- Spreads the light of one small lamp under a segment display, so that it can be read in the dark.
- Neighbours, from the centre of the display's frame: the frame is 35.3 mm long inside. A foam strip ends at y −7 and a rubber connector starts at y 7.85.
- Height: 2 mm between circuit board and display, shared with a reflector below and a diffuser above, 0.15 mm each.
- The lamp stands on the board at x −15.95, y 0.25, and needs 2.5 × 4 mm clear.
- The view opening above spans x ±16.
- No load; it must not rattle or press on the glass. 30,000 a year.

With 1.7 mm left between the two films, I make the guide 1.5 mm thick and set it on 0.05 mm of tape: 0.15 mm stays free, so it doesn't lift the glass. In plan it is 34.4 × 14.2 mm, centred at y 0.25, which clears frame, foam and connector.

Without the tape nothing holds it: it is loose by 0.9 mm lengthwise and 0.65 mm across, so it rattles and can slide 0.45 mm into the lamp's space. So it is stuck to the reflector, which is glued to the board, before the board goes in: double-sided tape 0.05 mm thick and 1 mm wide under both short edges, outside the view. On this tape, a guide 1.6 mm thick has only 0.05 mm free in height, which a moulding's usual ±0.05 mm can use up; hence the 1.5 mm.

Acrylic carries light well and can be moulded with a polished edge. The underside is frosted in the mould, more so away from the lamp, to even out the brightness.

A notch 2.5 mm deep and 5 mm wide in one short edge lets the lamp shine straight into the guide. It reaches about 1.3 mm into the view, so that edge may look brighter; the diffuser softens it. The notch's inner corners have 0.5 mm radii, and the edges 1 degree of draft. In a notch only 4 mm wide, these radii cut about 0.2 mm into two corners of the lamp's 2.5 × 4 mm; at 5 mm they stay clear of it. The reflector lies round the same lamp, so its designer is asked for a notch 5 mm wide too.

CAD program (CadQuery, mm):

```python
"""Light guide. It lies dry between reflector and diffuser, but for the tape at its ends; its underside is frosted in the mould, more so away from the lamp.

The origin is the middle of its underside, which lies at y 0.25 from the centre of the display's frame.
"""

import cadquery as cq

DRAFT = 1
FIT = 0.15  # play a side round pieces that lie in a moulded pocket
LCD_W = 20
LCD_LEDGE = 2.5
REST_W = 3
GUIDE_L, GUIDE_T, GLOW_NOTCH = 34.4, 1.5, (2.5, 5)
GUIDE_W = LCD_W - LCD_LEDGE - REST_W - 2 * FIT


def guide_outline():
    x, y = GUIDE_L / 2, GUIDE_W / 2
    notch_x, notch_y, r = -x + GLOW_NOTCH[0], GLOW_NOTCH[1] / 2, 0.5
    return (
        cq.Workplane("XY")
        # room for the backlight's lamp, 2.5 x 4, clear of the notch's radii
        .moveTo(-x, notch_y)
        .lineTo(notch_x - r, notch_y)
        .tangentArcPoint((notch_x, notch_y - r), relative=False)
        .lineTo(notch_x, -notch_y + r)
        .tangentArcPoint((notch_x - r, -notch_y), relative=False)
        .lineTo(-x, -notch_y)
        .lineTo(-x, -y)
        .lineTo(x, -y)
        .lineTo(x, y)
        .lineTo(-x, y)
        .close()
    )


guide = guide_outline().extrude(GUIDE_T, taper=DRAFT)

result = guide
```
